Keep spray out of an electronics housing on an outdoor drone, along the joint between a flat anodised plate and a printed round cover. The cover's rim runs from 79.5 to 82 mm radius, and its lugs hold it 2 mm above the plate. On four sides the rim is interrupted by rubber cable seals whose lips span 78 to 83.5 mm radius and are bonded to this part. Flanges of other seals on the plate reach 75.5 mm from the centre; the cover's lugs begin at 84.5 mm. The cover is lifted for service, and the joint must close again each time. Pressure is only that of splashing water. The maker needs 48 a year.

A printed rim is neither smooth nor quite flat, so the seal must follow it under light load. Closed-cell EPDM foam does that and does not soak up water. At 3 mm free and 2 mm fitted it is squeezed by a third, which leaves travel for an uneven rim.

The ring runs from 78 to 83.5 mm radius. That gives 1.5 mm on both sides of the cover's rim for misplacement, and the full width of the cable seals' lips to bond to. It clears the flanges inside by 2.5 mm and the lugs outside by 1 mm.

It is cut as one closed ring from self-adhesive sheet, so there is no butt joint to leak. The adhesive holds it on the plate when the cover is lifted, and the cable seals stay with it.

CAD program (CadQuery, mm):

```python
"""Cover gasket."""

import cadquery as cq

COVER_R = 82
COVER_WALL = 2.5
SEAL_LIP = 1.5
GASKET_T = 3

COVER_IN = COVER_R - COVER_WALL
inner_r = COVER_IN - SEAL_LIP
outer_r = COVER_R + SEAL_LIP

result = cq.Workplane("XY").circle(outer_r).circle(inner_r).extrude(GASKET_T)
```
